- Needed: 1,600 a year, four to a robot.
- Job: the running surface of a roller with an upright axis, which keeps a warehouse robot between two steel guide rails at up to 11.2 m/s.
- Core, measured from its lower face: aluminium, 25 mm high, 44 mm across, raised to 50 mm between 6 and 19 mm.
- The roller's axis stands 390 mm from the robot's middle. The rails' upright faces are 425 mm from it, and about 2 mm of play is wanted on each side.
- The holder's jaws are 27.1 mm apart, and its throat ends 40 mm behind the axis.
- Side force up to 400 N, which is what it takes to slide the drive axle sideways.
- Dry, dusty, 5 to 40 °C.

From axis to rail is 35 mm. With 2 mm of play the radius is 33 mm, so the tyre is 66 mm across. At 11.2 m/s it turns at about 3,240 rpm and touches the rail in short knocks, which calls for a tough, quiet skin over the aluminium. TPU moulded onto the primed core gives that without a separate gluing job on 1,600 rollers.

The tyre fills the core's 25 mm height and stays about 1 mm clear of each jaw. It is 8 mm thick over the raised band and 11 mm above and below it. Those thicker parts lock over the band, so the tyre cannot creep up or down the core.

I round both outer corners 7 mm, which leaves an 11 mm flat in the middle. If the robot leans a little, a rounded shoulder meets the rail and not a sharp corner.

CAD program (build123d, mm):

```python
"""Guide tyre, about its axis; z = 0 is at the middle of its height, 12.5 above the core's lower face."""

from build123d import *

GUIDE_D = 66
GUIDE_CORE = 50
ROLLER_W = 25
CORE_BAND = (3, 6)  # the raised band that keys the tyre to its core: how high it stands, and how far it starts from each end face


def outline(plane, points, inset=0, radius=0):
    """A polygon; a third number on a point rounds that corner."""
    with BuildSketch(plane) as sketch:
        Polygon(*[p[:2] for p in points], align=None)
        for p in points:
            if r := p[2] if len(p) > 2 else radius:
                fillet(sketch.vertices().sort_by_distance((*p[:2], 0))[0], r)
        if inset:
            offset(amount=-inset, kind=Kind.INTERSECTION)
    return sketch.sketch


def core_rim(d):
    (high, edge), h = CORE_BAND, ROLLER_W / 2
    return [(d - 2 * high, -h), (d - 2 * high, edge - h), (d, edge - h), (d, h - edge), (d - 2 * high, h - edge), (d - 2 * high, h)]


d = GUIDE_D
rim = core_rim(GUIDE_CORE)
edge = 7

with BuildPart() as part:
    revolve(outline(Plane.XZ, [(d / 2, rim[0][1], edge), (d / 2, rim[-1][1], edge), *[(core / 2, z) for core, z in rim[::-1]]]), Axis.Z)

result = part.part
```
